Under the plastic nose of a spray drone hang a stabilised camera and a height radar. One part carries both and is screwed flat to the nose's floor. Positions are (x, f) in mm: x from the nose's centre line, f forward of the frame.

- Nose: M4 inserts at (-86, 27), (-86, 57), (12, 27) and (12, 79).
- Camera, 240 g: four rubber mounts with M3 threads at x = 40 and 96, f = 32 and 68. Its cable rises at (68, 52) in an 18 mm grommet.
- Radar, 95 g, 76 × 48 mm: M3 screws from above at (-68, 53) and (-12, 53), cable at (-40, 53), where the floor has an 18 mm hole.
- A moulding stub sticks out of the floor at (-20, 41), under 9 mm across.
- Over each of the six M3 screws the floor has a 7 mm hole, which takes the screw's head.

The rotors shake everything at up to 42 Hz, and landings reach 3 g. It is exposed to spray. 200 a year.

The nose offers no screws beyond x = 12, yet the camera's middle is at x = 68. The plate therefore carries it 56 mm out on its own, and stiffness sets its thickness.

In 3 mm 6061-T6, 66 mm wide, the overhang has about 64 N/mm even if the plate tilts freely at its screws. With 240 g on it that gives some 82 Hz, about twice the rotors' 42 Hz. Two-bladed rotors also pulse at twice their speed, about 83 Hz at full lift, and the rubber mounts have to keep that from the camera. At 3 g the camera pulls with 7 N, which makes only about 5 MPa at the screws.

The outline is 198 × 66 mm, just large enough to hold all the screws, with the two front corners bevelled and every corner rounded by 4 mm. It has four 4.5 mm holes for the nose, six of 3.4 mm for the M3 screws and two of 18 mm for the cables. A 9 mm hole at (-20, 41) lets the stub stand free, so the plate lies flat, and the radar covers it.

Everything is flat, so one laser cut makes it. It is then tumbled and anodised.

The part in build123d (millimetres):

```python
"""Chin plate. y counts from the aircraft's middle, with the nose toward -y: y = -243 - f. The top, z = 3, lies against the nose's floor."""

from collections import namedtuple
from functools import cache
from build123d import *

ADD = Mode.ADD
CUT = Mode.SUBTRACT
Z = Vector(0, 0, 1)
SIDES = (-1, 1)
PITCH = {3: 0.5, 4: 0.7, 5: 0.8, 6: 1.0, 8: 1.25}  # ISO metric coarse
CLEAR = {3: 3.4, 4: 4.5, 5: 5.5, 6: 6.6, 8: 9.0}
GATE_AT, GATE_RELIEF = (-20, -284), 9  # the stub of the nose's sprue stands free in a hole of the chin plate, which the height radar covers
CHIN_T, CHIN_SCREWS = 3, [(-86, -300), (-86, -270), (12, -322), (12, -270)]
ALTIMETER_AT = (-40, -296)
GIMBAL_AT = (68, -295)
DAMPERS = [(GIMBAL_AT[0] + x, GIMBAL_AT[1] + y) for x in (-28, 28) for y in (-16, 20)]
Bore = namedtuple("Bore", "at way d depth kind", defaults=["drilled"])  # kind: drilled, reamed, tapped (through) or blind (tapped)


def rod(at, way, d, length, mode=ADD, end_d=None):
    with Locations(Plane(at, z_dir=way)):
        if end_d is None:
            Cylinder(d / 2, length, align=(Align.CENTER, Align.CENTER, Align.MIN), mode=mode)
        else:
            Cone(d / 2, end_d / 2, length, align=(Align.CENTER, Align.CENTER, Align.MIN), mode=mode)


def outline(points):
    """A closed sketch through (u, v) or (u, v, corner radius)."""
    with BuildSketch() as sketch:
        with BuildLine():
            Polyline([p[:2] for p in points], close=True)
        make_face()
        for u, v, radius in (p for p in points if len(p) == 3):
            fillet(sketch.vertices().sort_by_distance((u, v, 0))[0], radius)
    return sketch.sketch


def along_z(sketch, z0, z1, mode=ADD):
    extrude(Plane.XY.offset(z0) * sketch, z1 - z0, dir=Z, mode=mode)


def drill(bores):
    for b in bores:
        rod(b.at, b.way, b.d, b.depth, CUT)
        if b.kind == "blind":
            rod(b.at, b.way, b.d - PITCH[b.d], b.depth + 2 * PITCH[b.d], CUT)


def up(places, z, d, depth, kind="drilled"):
    return [Bore((x, y, z), Z, d, depth, kind) for x, y in places]


ALTIMETER_SCREWS = [(ALTIMETER_AT[0] + s * 28, ALTIMETER_AT[1]) for s in SIDES]


@cache
def make_chin_plate():
    with BuildPart() as part:
        along_z(outline([(-94, -264, 4), (-94, -322, 4), (-86, -330, 4), (94, -330, 4), (104, -320, 4), (104, -264, 4)]), 0, CHIN_T)
        drill([*up(CHIN_SCREWS, 0, CLEAR[4], CHIN_T), *up([*DAMPERS, *ALTIMETER_SCREWS], 0, CLEAR[3], CHIN_T), *up([ALTIMETER_AT, GIMBAL_AT], 0, 18, CHIN_T),
               *up([GATE_AT], 0, GATE_RELIEF, CHIN_T)])
    return part.part


result = make_chin_plate()
```
